A track unit hangs from a 30 mm square rail by cross bars that pass under the rail. This part joins one bar to one side face of the rail; a second one sits on the opposite face, and together they stop the track from rolling over sideways.

Datum is the bar's axis. The bar ends in a 17.97 mm pilot. The rail's face runs from 43 to 73 mm above it, with an 8 mm slot at 58 mm. A double M6 nut, threads 20 mm apart, lies in the slot with its middle 8 mm to one side of the bar.

When the track stands on its end, the outer face's piece is pushed up with 2.9 kN and the inner one pulled down with 2 kN. The running belt passes 14 mm from the rail's outer face. Both tracks must sit parallel. Mud and water. 200 a year.

The piece is a flat link between a bar and a slot, loaded in its own plane. I cut it by laser from 6 mm 6061-T6 plate, which with its screw heads leaves over 4 mm to the belt.

The bar's hole is reamed to 18 mm in a jig that also drills the two 6.6 mm screw holes, so the bar has only 0.03 mm of play in it. That alone doesn't make the tracks parallel: the nut slides along its slot and each M6 screw has 0.3 mm of play each way in its hole, so the two pieces can stand a little out of line. As both lie flat on the rail, the bar can then lean by its 0.03 mm over the 6 mm depth of a hole, about 0.3 degree. So the tracks are set parallel with a gauge before the screws are tightened. Round the bar the outline has an 18 mm radius. That leaves 9 mm of metal on each side of the hole: 2 kN over 2 x 9 x 6 mm is 19 MPa. At the top it is 50 mm wide and covers the rail's full 30 mm face, and straight edges join the two ends.

The 8 mm offset loads the screws unevenly. Of 2.9 kN each takes 1.45 kN, and the couple of 23 N m over 20 mm adds 1.15 kN to one of them. 2.6 kN on a 6 x 6 mm bearing area is 72 MPa, about a quarter of yield.

CAD program (CadQuery, mm):

```python
"""Foot hanger, drawn as it stands in the carrier: X along it, Y the height above the ground. The bar's axis is at X -88, Y 167."""

from math import asin, atan2, cos, degrees, hypot, radians, sin
import cadquery as cq

RAIL = 30
HALF = RAIL / 2
LOW_H = 240
LOW_Z = LOW_H - HALF
M6_HOLE = 6.6
PAIR = 20
BAR_X = 88
BAR_Z = 167
BAR_PILOT_D = 18
HANGER_T, HANGER_R, HANGER_X = 6, 18, (-96, 140)  # thickness; radius round the bar; the screws' middle at this bar and at the track's other bar


def polar(r, angle, centre=(0, 0)):
    return (centre[0] + r * cos(radians(angle)), centre[1] + r * sin(radians(angle)))


def runs(circles):
    """The straight runs (start, end, heading) of a closed line drawn taut round circles (x, y, r), turning left."""
    out = []
    for (x0, y0, r0), (x1, y1, r1) in zip(circles, circles[1:] + circles[:1]):
        heading = degrees(atan2(y1 - y0, x1 - x0) + asin((r0 - r1) / hypot(x1 - x0, y1 - y0)))
        out.append((polar(r0, heading - 90, (x0, y0)), polar(r1, heading - 90, (x1, y1)), heading))
    return out


def taut(circles):
    """The outline of that line."""
    lines = runs(circles)
    outline = cq.Workplane("XY").moveTo(*lines[0][0])
    for k, (_, end, heading) in enumerate(lines):
        following = (k + 1) % len(lines)
        x, y, r = circles[following]
        start, _, after = lines[following]
        angle = (after - heading) % 360
        outline = outline.lineTo(*end).threePointArc(polar(r, heading - 90 + angle / 2, (x, y)), start)
    return outline.close()


bar_x = -BAR_X
rail_x = HANGER_X[0]

result = (
    taut([(bar_x, BAR_Z, HANGER_R), (rail_x + PAIR / 2, LOW_Z, HALF), (rail_x - PAIR / 2, LOW_Z, HALF)])
    .pushPoints([(bar_x, BAR_Z)])
    .circle(BAR_PILOT_D / 2)
    .pushPoints([(rail_x + k * PAIR / 2, LOW_Z) for k in (-1, 1)])
    .circle(M6_HOLE / 2)
    .extrude(HANGER_T)
)
```
